The outer joints of a robot hand's fingers and thumb turn on hardened 2 mm pins, and each joint needs two of these bushes. They sit in cast aluminium lugs with reamed bores of 2.98 mm; the thinnest lug is 1.85 mm, with a moving link right behind it. Between each lug's outer face and the fork around it there is 0.45 mm, and the joint must not rub there. Two more bushes carry the thumb's link: an M2 screw clamps each against the thumb's tip, and a steel ear with a 3.03 mm hole, 1.2 mm thick, swings on its outside. The load is about 100 N per bush, with up to 80° of slow swing, in dry rooms. Twelve go into a hand, 24,000 a year.

A single size for all twelve places keeps this to one turned part, in phosphor bronze for slow swinging on hardened pins. The outside is 3 mm: 0.02 mm tight in the lugs, and 0.03 mm free in the link's ears. The bore is 2.05 mm, so the pin still turns after pressing has closed it slightly.

Overall length is 1.8 mm. Of that, 1.5 mm goes into the lug. In the thinnest one it ends 0.35 mm inside the far face, clear of the link. The other 0.3 mm is a flange of 3.8 mm diameter, which is the joint's thrust face and leaves 0.15 mm of play on each side of the fork. Pressure on the pin is 100 / (2 x 1.8) = 28 MPa.

Clamped under its screw, the same length leaves the 1.2 mm ear 0.3 mm of end play. A 0.1 mm chamfer leads the bush into its bore.

CAD program (CadQuery, mm):

```python
"""Pivot bush."""

import cadquery as cq

SHAFT_D = 3
PIN_D = 2
BUSH_WALL = 0.5
BUSH_LEAD = 0.1
PIVOT_BUSH_L = 1.8
BUSH_RIM = 0.4
BUSH_FLANGE = 0.3
BUSH_PLAY = {SHAFT_D: 0.06, PIN_D: 0.05}  # pressing takes 0.012 of it, and the pin's oversize up to 0.015


def flanged_bush(bore, d, flange_d, flange_t, length):
    """Its flange's seat lies on z = 0."""
    return (
        cq.Workplane("XY")
        .circle(flange_d / 2)
        .extrude(-flange_t)
        .faces(">Z")
        .workplane()
        .circle(d / 2)
        .extrude(length - flange_t)
        .faces(">Z")
        .edges()
        .chamfer(BUSH_LEAD)
        .faces(">Z")
        .workplane()
        .hole(bore)
    )


def bush_sizes(d, length):
    return d + BUSH_PLAY[d], d + 2 * BUSH_WALL, d + 2 * (BUSH_WALL + BUSH_RIM), BUSH_FLANGE, length


result = flanged_bush(*bush_sizes(PIN_D, PIVOT_BUSH_L))
```
